This is the bearing between a plastic wheel and a fixed stainless axle, 10 mm in diameter, under water and with no grease. Sand will get in, so it has to get out again.

Measure z outward from the wheel's inner face. The wheel's bore is 14.5 mm at z 0 and narrows evenly to 14.0 mm at z 22.4. There it steps out to 15 mm, up to the hub's floor at z 24. On the inner side the frame's boss, 15.4 mm across, ends at z −1.8. On the outer side a 16 mm washer on the axle's end stands at z 24.5. The part turns with the wheel and must not creep out.

Speed is about 53 rpm. The load is 3 N in the pool and 80 N at worst, when the robot is set down full. Yearly need: 80,000.

Load is no problem here: 80 N over 10 × 25 mm is 0.3 MPa. Wear by sand is, and so is swelling. Acetal slides well on steel with only water between them and takes up little of it.

The bore is 10.2 mm at the outer end and widens to 10.7 at the inner. That is loose for a bearing, but it lets sand wash out, and the taper is also the draft of the core pin. From end to end the bush is 25.5 mm, which leaves 0.8 mm of play between boss and washer.

Outside, the shank follows the wheel's taper with 0.08 mm of press. Plastic presses relax, so a barb stands 0.3 mm proud just past the step and catches there. At the other end a flange, 18 mm across and 1.5 mm thick, stops it and takes the side load against the boss.

The part in CadQuery (millimetres):

```python
"""Bush."""

import math
import cadquery as cq

PIN_DRAFT = 0.6  # on core pins, bores and what fits them
PIN_LEAN = math.tan(math.radians(PIN_DRAFT))
HUB_FLOOR = 24
BUSH_D, BUSH_FLANGE, BUSH_PLAY, BUSH_BARB_Z = 14, 1.5, 0.2, 22.4
AXLE_D = 10


def make_bush():
    bore, seat, flare = (AXLE_D + BUSH_PLAY) / 2, BUSH_D / 2 + 0.04, BUSH_BARB_Z * PIN_LEAN
    return (
        cq.Workplane("XZ")
        .polyline([
            (bore + flare + 0.4, -BUSH_FLANGE),
            (seat + 2, -BUSH_FLANGE),
            (seat + 2, -0.1),
            (seat + flare, 0),
            (seat, BUSH_BARB_Z + 0.25),
            (seat + 0.3, BUSH_BARB_Z + 0.3),
            (seat + 0.3, BUSH_BARB_Z + 0.5),
            (seat - 0.3, HUB_FLOOR),
            (bore, HUB_FLOOR),
            (bore + flare + 0.03, 0.4 - BUSH_FLANGE),
        ])
        .close()
        .revolve(360, (0, 0), (0, 1))
    )


result = make_bush()
```
